Users with several carts need to tell them apart when they pick one on the remote. Each cart gets a plate with its fleet number.

It goes on a flat, painted steel face at the cart's corner, about 200 mm above the floor. The free area there is 130 wide and 180 high. The number is a single painted digit, 60 high and 40 wide, and wants a border of at least 10 all round. The face must not be drilled, since wiring runs behind it. Expect dust, splashes and wiping, and people brushing past, so no sharp corners. Twenty a year, each with its own digit.

The digit sets the size: 60 × 40 with 12.5 of border all round makes 85 × 65, well inside the free area.

With no holes allowed, the plate is glued on, so it should be light and lie flat. Aluminium 5052 sheet, 1 mm thick, does both and doesn't rust if the paint is scratched by wiping. At 1 mm there is also hardly an edge to catch on. The corners have a radius of 3, so nobody is scratched and no sharp tip starts to lift.

It is laser cut. For twenty a year a punch would not pay, and the blank is the same for every cart; only the painted digit differs.

The model, in CadQuery:

```python
"""Number plate."""

import cadquery as cq

LABEL_T = 1
NUMBER_PLATE = (65, 85)


def plate(length, width, thickness, radius):
    return (
        cq.Workplane("XY")
        .box(length, width, thickness, centered=(True, True, False))
        .edges("|Z")
        .fillet(radius)
    )


result = plate(*NUMBER_PLATE, LABEL_T, 3)
```
